A sensor lead of 3 mm diameter crosses the top of a drive housing and must be held there, yet come out by hand when the sensor is changed.

The datum is the midpoint between two M3 threads in the housing's flat top, 9 mm apart from left to right. The lead also runs left to right. Its centre is 6.5 mm in front of the threads and 11.5 mm above the top.

The housing's front edge is 13.5 mm in front of the datum, its side edge 10.5 mm to the right, a tray's edge 11 mm to the left, and a wall plate stands 21.5 mm behind. The lead does not move in use, and the clip carries only a light tug. It stands in clean room air and is wiped with alcohol. 300 a year are needed.

The lead should snap in without a tool, so something must give, and the mouth must be smooth. The jaw in front of the lead is about 5 mm high and over 4 mm thick, too stubby to spring, so the lead's soft jacket gives instead. Acetal makes the mouth smooth. At 300 a year I mill it from bar rather than pay for a mould.

It is a block 18 mm long, 17 mm deep and 15 mm high. A 3 mm bore takes the lead, and a 2.4 mm slot opens it upward. The lead squeezes through 0.6 mm of interference and then sits in a bore of its own size.

The two M3 screws stand behind the bore. Their heads are sunk 9 mm, which leaves 6 mm of plastic under them and lets M3 × 12 screws reach 6 mm into the housing. Between head recess and lead there is a 2 mm wall. The front top edge has a 4.5 mm radius.

The part in OpenSCAD (millimetres):

```openscad
// Cable clip. The origin is on the housing's top, under the lead's centre:
// 6.5 in front of the datum between the threads. x points right, y to the back.

$fn = 96;

CLIP_H = 15;
CLIP_BORE_Z = 11.5;
LEAD_D = 3;
CLIP_HALF = 9;
CLIP_FRONT = -6;
CLIP_BACK = 11;
CLIP_MOUTH = 2.4;
FRONT_ROUND = 4.5;
BACK_ROUND = 1;

// M3 cap screws, heads sunk from the top
CLEARANCE = 3.4;
COUNTERBORE = 6;
SCREW_X = 4.5;
SCREW_Y = 6.5;
GRIP = 6;
SUNK = 9;

eps = 0.01;

// The clip's side view, in (y, z).
module outline() {
    hull() {
        translate([CLIP_FRONT, 0])
            square([CLIP_BACK - CLIP_FRONT, CLIP_H - FRONT_ROUND]);
        translate([CLIP_FRONT + FRONT_ROUND, CLIP_H - FRONT_ROUND])
            circle(r = FRONT_ROUND);
        translate([CLIP_BACK - BACK_ROUND, CLIP_H - BACK_ROUND])
            circle(r = BACK_ROUND);
    }
}

// Extrudes a sketch in (y, z).
module along_x(x0, x1) {
    translate([x0, 0, 0])
        rotate([90, 0, 90])
            linear_extrude(height = x1 - x0)
                children();
}

// Clearance holes, with their counterbores.
module clear() {
    for (s = [-1, 1])
        translate([s * SCREW_X, SCREW_Y, 0]) {
            translate([0, 0, -eps])
                cylinder(d = CLEARANCE, h = GRIP + 2 * eps);
            translate([0, 0, GRIP])
                cylinder(d = COUNTERBORE, h = SUNK + eps);
        }
}

difference() {
    along_x(-CLIP_HALF, CLIP_HALF)
        outline();

    // Lead bore and its mouth
    along_x(-CLIP_HALF - eps, CLIP_HALF + eps) {
        translate([0, CLIP_BORE_Z])
            circle(d = LEAD_D);
        translate([-CLIP_MOUTH / 2, CLIP_BORE_Z])
            square([CLIP_MOUTH, CLIP_H - CLIP_BORE_Z + eps]);
    }

    clear();
}
```
